A clear door, 4 mm thick, closes flush in a wall of the same thickness. We need one small piece on the wall's inner face that stops the door from swinging inward and gives the lock's cam something to pull on.

Datum: the lock's axis, seen from outside; x toward the wall, z up. The door's edge is at x = 15 and the wall begins at x = 16.5. The wall has two 4.5 mm holes at (32, -39) and (32, -13).

Locked, the cam points along x. It is 12 mm wide, reaches x = 30, and its tip runs 2.1 mm behind the wall's inner face. Unlocked, it points straight up. The lock's nut on the door's inner face is 22 mm across flats.

Someone may push the shut door inward with 50 N. Hands and parts pass close by, so leave no sharp edges. 150 a year.

Both jobs happen in one plane, the wall's inner face, so a flat plate is enough. I laser-cut it from 1.52 mm stainless 304, which leaves the cam 0.6 mm of play and doesn't wear where it rubs. The corners are rounded to 2 mm, and tumbling takes off the edges.

The plate is L-shaped. Its lower arm, 32 mm high, reaches 16 mm behind the door's edge and stops it. The upper arm starts at x = 22, so the cam's tip overlaps it by 8 mm. The corner between them is left out for the lock's nut and for the cam as it turns up.

The cam pulls the upper arm flat against the wall, so that arm hardly bends.

The lower arm is the loaded one. If 50 N lands on its very tip, the lever to the screws is 33 mm. Even if that arm's 32 mm height took it all, 1,650 Nmm on 10.6 mm³ beside the screw hole would be about 156 MPa, which 304 carries without a set.

CAD program (CadQuery, mm):

```python
"""Strike."""

import cadquery as cq

CLEAR = {3: 3.4, 4: 4.5, 5: 5.5, 6: 6.6}
THIN = 1.52
LOCK_AT = (227, 437)
STRIKE_X, STRIKE_Z, STRIKE_SCREWS_Z, KEEPER_SCREW_X = (226, 249, 270), (390, 422, 456), (398, 424), 259


STRIKE_SCREWS = [(KEEPER_SCREW_X, z) for z in STRIKE_SCREWS_Z]


def make_strike():
    """Stops the door and takes the lock's cam. The origin is on the lock's axis.
    The plate is drawn lying flat: y here is the brief's z, and the face at z = THIN lies on the wall."""
    (x0, x1, x2), (z0, z1, z2) = [x - LOCK_AT[0] for x in STRIKE_X], [z - LOCK_AT[1] for z in STRIKE_Z]
    return (
        cq.Workplane("XY")
        .polyline([(x0, z0), (x2, z0), (x2, z2), (x1, z2), (x1, z1), (x0, z1)])
        .close()
        .extrude(THIN)
        .edges("|Z")
        .fillet(2)
        .faces(">Z")
        .workplane(origin=(0, 0, 0))
        .pushPoints([(x - LOCK_AT[0], z - LOCK_AT[1]) for x, z in STRIKE_SCREWS])
        .hole(CLEAR[4])
    )


result = make_strike()
```
